This upright panel carries 3 kg of electronics in a floor-cleaning robot, ahead of its water tank. Places are (x from the centre line, z above the floor) in mm, on its front face.

- Side walls: inner faces at x ±227, with M6 screws 24 behind the face at z 360, 610 and 850.
- Tank: x ±215, starting 16 behind the face. A cover plate lies at z 887.
- Cased units, M4: (±94, 792), (±74, 402), (±96, 402), (±184, 402), (-75, 515), (-75, 585), (-179, 550), (-111, 550).
- Circuit boards, M3, 9 ahead of the face: x -94, 0 and 94 at z 616 and 724; x 6 and 144 at z 506 and 584; (75, 584).
- Spacers, M5: (±168, 605).
- Cable grommets for 25 mm holes: x -190, -95, -25 and 190, z 476.
- Damp air; 200 a year.

Everything bolts to one flat face, so this is a folded sheet: 3 mm S235, laser-cut, folded, drilled for its fixings and zinc-plated.

Both sides fold back by 35 mm. The flanges meet the walls at x ±227 and take their screws. They also stiffen the long edges, and they run beside the tank with 9 mm to spare, or 3.3 mm at the M6 bushes, which stand 5.7 mm inward, so they use no depth in front of it. The sheet spans z 335 to 880, which leaves 7 mm under the cover plate.

Three millimetres hold only about four turns of an M4 thread and three of an M6. Riveted threaded bushes therefore take the M4, M5 and M6 screws, in holes of 7, 8.4 and 9.7 mm. The eleven board points are 4.2 mm holes for clinched standoffs. Units can then be changed from the front, with no nut to hold behind.

The part in OpenSCAD (millimetres):

```openscad
// Bulkhead. x and z are the brief's; the front face lies at y = -184 and looks toward -y.

$fn = 96;
eps = 0.01;

FRAME_T = 3;
FRAME_FLANGE = 35;
WALL_X = 230;
BULKHEAD_Y = -184;
BULKHEAD_Z = [335, 880];
BULKHEAD_SCREWS = [for (z = [360, 610, 850]) [-160, z]];
UPRIGHT_POSTS = [[-168, 605], [168, 605]];
BUSH_HOLE = [[4, 7], [5, 8.4], [6, 9.7]];  // rivet bush size, hole
GROMMET_HOLE = 25;
BULKHEAD_GROMMETS = [for (x = [-190, -95, -25, 190]) [x, 476]];
CONTROL_BOARD = [200, 120];
CONTROL_AT = [0, 670];
POWER_BOARD = [150, 90];
POWER_AT = [75, 545];
CASES = [["computer", 170], ["wheel drive", 130], ["brush driver", 70], ["contactor", 52], ["fuse", 50]];  // name, length
EAR = 9;
ON_BULKHEAD = [["computer", [0, 792], 0], ["wheel drive", [0, 402], 0],
               ["brush driver", [-140, 402], 0], ["brush driver", [140, 402], 0],
               ["contactor", [-75, 550], 90], ["fuse", [-145, 550], 0]];

function polar(radius, angle, centre = [0, 0]) = centre + radius * [cos(angle), sin(angle)];

function case_length(unit) = [for (c = CASES) if (c[0] == unit) c[1]][0];

function ear_holes(unit, at = [0, 0], turn = 0) =
    [for (half = [0, 180]) polar(case_length(unit) / 2 + EAR, turn + half, at)];

function board_holes(size, at, middles) =
    [for (p = concat([[-1, -1], [1, -1], [1, 1], [-1, 1]], middles))
        at + [p[0] * (size[0] / 2 - 6), p[1] * (size[1] / 2 - 6)]];

INNER_X = WALL_X - 3 * FRAME_T;
BULKHEAD_EARS = [for (unit = ON_BULKHEAD) each ear_holes(unit[0], unit[1], unit[2])];
BOARD_POSTS = concat(board_holes(CONTROL_BOARD, CONTROL_AT, [[0, -1], [0, 1]]),
                     board_holes(POWER_BOARD, POWER_AT, [[0, 1]]));

// Section of a square bend on a plate's edge, of inner radius r.
// The origin lies on the edge, on the face that the flange rises from.
module flange(height, t, r) {
    steps = $fn / 4;
    polygon(concat(
        [for (i = [0:steps]) polar(r + t, -90 + 90 * i / steps, [0, r])],
        [[r + t, height], [r, height]],
        [for (i = [steps:-1:0]) polar(r, -90 + 90 * i / steps, [0, r])]
    ));
}

// Holes through the front plate, at points in x and z.
module holes(points, diameter) {
    for (p = points)
        translate([p[0], BULKHEAD_Y - eps, p[1]])
            rotate([-90, 0, 0])
                cylinder(d = diameter, h = FRAME_T + 2 * eps);
}

// Holes through both flanges, at points in y and z.
module side_holes(points, diameter) {
    for (p = points)
        translate([-WALL_X, p[0], p[1]])
            rotate([0, 90, 0])
                cylinder(d = diameter, h = 2 * WALL_X);
}

module bulkhead() {
    difference() {
        translate([0, 0, BULKHEAD_Z[0]])
            linear_extrude(BULKHEAD_Z[1] - BULKHEAD_Z[0]) {
                translate([-INNER_X, BULKHEAD_Y])
                    square([2 * INNER_X, FRAME_T]);
                for (s = [0, 1])
                    mirror([s, 0])
                        translate([INNER_X, BULKHEAD_Y + FRAME_T])
                            flange(FRAME_FLANGE, FRAME_T, FRAME_T);
            }
        side_holes(BULKHEAD_SCREWS, lookup(6, BUSH_HOLE));
        holes(BULKHEAD_GROMMETS, GROMMET_HOLE);
        holes(BULKHEAD_EARS, lookup(4, BUSH_HOLE));
        holes(BOARD_POSTS, 4.2);
        holes(UPRIGHT_POSTS, lookup(5, BUSH_HOLE));
    }
}

bulkhead();
```
